The travel pinion of a gantry is pressed into its rack by coil springs, each on a 15.95 mm guide shaft. Design the piece that sets one spring's load from outside the truck and also supports that shaft's free end.

All distances run inward from the outer face of the truck's side plate. The plate is 10 mm thick and tapped M24 × 1.5. The shaft ends at 11 mm. The sprung slide's face is at 76.5 mm. The spring is 29 mm outside and 20 mm inside, 61.5 mm long when free, and should work at 47 mm with a 3 mm washer behind it. Its rate is about 51 N/mm.

Spring load is 750 N, rising to 980 N as the slide moves. The shaft's end pushes sideways with up to 1.9 kN. A 12 mm lock nut goes on outside, and a cover leaves 88 mm of room there. 160 a year.

One hollow screw does both jobs. It is threaded M24 × 1.5 to suit the plate, and its inner end pushes on the washer. A 16 mm reamed bore runs right through and slides over the shaft.

For a 47 mm spring the end must reach 26.5 mm inward. The shaft then sits 15.5 mm deep in the bore, and 1.9 kN over 16 × 15.5 mm is under 8 MPa. The lock nut takes 12 mm outside, so a 45 mm shank leaves 6.5 mm under the head. Of that, 4 mm is thread relief; the rest allows another 2.5 mm of squeeze, about 130 N.

The head is a 27 mm hexagon, 10 mm high. It is the bar's own section, so the piece is turned from hexagon bar with no milling. Free-cutting steel suits the threading and reaming, and nothing here is welded.

CAD program (CadQuery, mm):

```python
"""Spring adjuster. Screwed into the outer side plate, it carries the shaft's end and loads the spring.

z runs outward from the screw's inner end, which sits 26.5 mm inward of the plate's outer face."""

import math
import cadquery as cq

BUSH = (16, 20, 20)
ADJUSTER = dict(d=24, depth=1.2, thread=45, relief=4, head=10, hexagon=27)

r, core = ADJUSTER["d"] / 2, ADJUSTER["d"] / 2 - ADJUSTER["depth"]
end, relief = ADJUSTER["thread"], ADJUSTER["thread"] - ADJUSTER["relief"]

# A profile of (radius, z) revolved about z.
screw = (
    cq.Workplane("XZ")
    .polyline([(0, 0), (core, 0), (r, ADJUSTER["depth"]), (r, relief), (core, relief), (core, end), (0, end)])
    .close()
    .revolve(360, (0, 0), (0, 1))
)
head = (
    cq.Workplane("XY", origin=(0, 0, end))
    .polygon(6, ADJUSTER["hexagon"] / math.cos(math.pi / 6))
    .extrude(ADJUSTER["head"])
)

result = screw.union(head).faces(">Z").workplane(origin=(0, 0, 0)).hole(BUSH[0])
```
